A hand pump needs a cylinder for its plunger that also holds down the tank's lid. Heights are from the top of the valve block.

- Block: M20x1.5 thread, 18 mm deep. A copper washer 17.5 mm across has its upper face at −19 mm and must be clamped tight.
- Lid: underside at +86.1 mm, 7.9 mm thick, 21 mm hole. An M20x1.5 nut above it ends at +116.1 mm and passes on about 1.6 kN of upward pull.
- Plunger: 10 mm tip, 48 mm long, with an O-ring 4 to 8 mm from its end; above it a 13.85 mm stem, and an 18 mm head that stops on this part's top. At the bottom the tip stands at −18.3 mm; the stroke is 18.5 mm.
- Side force on the plunger's pin: up to 1.1 kN, at most 38 mm above the top.
- Oil at 68 MPa. Leakage past the seal returns to the tank.
- 2,000 a year.

Pressure, thread pull and a sliding seal all meet in this part, so I take heat-treated 42CrMo4 hexagon bar, 31.75 mm across flats.

The bore has two jobs. The lower part is 10 mm across and honed for the seal. The upper 89 mm is reamed to 14 mm and guides the stem. With the plunger raised, 68 mm of stem is still inside, so the side force is taken mainly at the top, well away from the seal. A 20 degree cone between the two leads the O-ring in. Just above it, a 4 mm cross hole lets leaked oil out to the tank.

The foot must crush its washer before anything else touches. So the hexagon begins 6 mm above the block, and the thread runs on 3 mm above the block's face. The nose below the thread is 17 mm across and bears on the copper.

The hexagon's upper end is the shoulder for the lid, and the second M20 thread above it takes the nut. The outside is blackened.

CAD program (CadQuery, mm):

```python
"""Sleeve."""

import cadquery as cq
import math

light_t = 7.94
stud_d = 20
fine = 1.5
tank_z = 87
tank_top = 240
lid_z = tank_top - light_t
block_h = 51
block_z = tank_z + light_t
sleeve_socket = 18
sleeve_floor = block_h - sleeve_socket - 2 * fine
foot_washer_t = 2
plunger_d = 10
plunger_stem = 14
sleeve_af, sleeve_nose_d, sleeve_nose_l, sleeve_hex_z, sleeve_bore_l, sleeve_vent = 31.75, 17, 4.5, 6, 90, 4
nut_h = 22
sleeve_z, sleeve_top = block_z + block_h, tank_top + nut_h
sleeve_foot, sleeve_body, sleeve_h = block_h - sleeve_floor - foot_washer_t, lid_z - sleeve_z, sleeve_top - sleeve_z
sleeve_vent_z = sleeve_h - sleeve_bore_l + sleeve_vent
sleeve_lead, sleeve_lead_z = 1.2, sleeve_h - sleeve_bore_l - 0.4  # the seal's lead-in, ground into the cone between the two bores


def turned(*profile):
    """A solid of revolution about z, from its (radius, z) points."""
    return cq.Workplane("XZ").polyline(profile).close().revolve(360, (0, 0), (0, 1))


nose = cq.Workplane("XY", origin=(0, 0, -sleeve_foot)).circle(sleeve_nose_d / 2).extrude(sleeve_nose_l)
hexagon = (
    cq.Workplane("XY", origin=(0, 0, sleeve_hex_z))
    .polygon(6, 2 * sleeve_af / math.sqrt(3))
    .extrude(sleeve_body - sleeve_hex_z)
)

# the long bore ends in the cone of a 140 degree drill
drill_r = (plunger_stem - 0.5) / 2
drill_end = sleeve_h - sleeve_bore_l
drill = turned(
    (0, sleeve_h),
    (drill_r, sleeve_h),
    (drill_r, drill_end),
    (0, drill_end - drill_r / math.tan(math.radians(70))),
)

# the cone that leads the seal into the plunger's bore
lead_in = turned(
    (0, sleeve_lead_z),
    (plunger_d / 2 + sleeve_lead * math.tan(math.radians(20)), sleeve_lead_z),
    (plunger_d / 2, sleeve_lead_z - sleeve_lead),
    (0, sleeve_lead_z - sleeve_lead),
)

# opens the room over the seal to the tank
vent = cq.Workplane("XZ", origin=(0, 0, sleeve_vent_z)).circle(sleeve_vent / 2).extrude(sleeve_af / 2)

result = (
    cq.Workplane("XY", origin=(0, 0, sleeve_nose_l - sleeve_foot))
    .circle(stud_d / 2)
    .extrude(sleeve_h + sleeve_foot - sleeve_nose_l)
    .edges("%CIRCLE")
    .chamfer(1)
    .union(nose)
    .union(hexagon)
    .faces(">Z")
    .workplane(origin=(0, 0, sleeve_h))
    .cboreHole(plunger_d, plunger_stem, sleeve_bore_l - 1)
    .cut(drill)
    .cut(lead_in)
    .cut(vent)
)
```
